A training drone of 37.5 kg stands on two level runners. This is one runner; measure from its middle.

- Two joints hold it, 64 mm either side of the middle. Each is a sleeve bored 18.1 mm and 36 mm long, with an M3 bolt across it. The bolt lies 20° from the horizontal.
- A rubber foot with a 17.6 mm bore is stretched over each end and covers about the last 100 mm. Only the feet touch the floor.
- Ground contact must reach at least 210 mm either way, so that the aircraft doesn't tip.
- In the worst landing this runner takes 736 N alone, half at each foot, centred 190 mm from the middle.
- Schools replace bent runners themselves.
- Mud, water and fertiliser residue. 3,000 a year.

The sleeves fix the outside at 18 mm; wall, length and material are open. Bending at the joint's bolt decides the wall: 368 N × 126 mm = 46 N m.

With a 1.5 mm wall the section modulus is 296 mm³ and the stress about 160 MPa, against some 240 MPa proof for 6061-T6. A 1 mm wall would reach 216 MPa, too close for pupils' landings. The bolt holes, 3.2 mm across, sit near the neutral axis, where they cost little strength.

The length is 474 mm, so the tube reaches 237 mm either way. A straight piece sawn from drawn tube, with two cross holes drilled in a jig, needs no mould or die and makes a cheap spare. It is anodised against fertiliser. Both ends are alike, so it can't be fitted the wrong way round.

The part in OpenSCAD (millimetres):

```openscad
// Skid.

$fn = 96;

strut_y = 64;
skid_d = 18;
skid_wall = 1.5;
skid_l = 474;
gear_bolt_hole = 3.2;
eps = 0.01;

module make_ring(outside, bore, height) {
    difference() {
        cylinder(d = outside, h = height);
        translate([0, 0, -eps])
            cylinder(d = bore, h = height + 2 * eps);
    }
}

// Drawn tube from z = 0, with cross holes along x.
module make_gear_tube(diameter, wall, length, stations) {
    difference() {
        make_ring(diameter, diameter - 2 * wall, length);
        for (z = stations)
            translate([0, 0, z])
                rotate([0, 90, 0])
                    cylinder(d = gear_bolt_hole, h = diameter + 2, center = true);
    }
}

make_gear_tube(skid_d, skid_wall, skid_l, [skid_l / 2 - strut_y, skid_l / 2 + strut_y]);
```
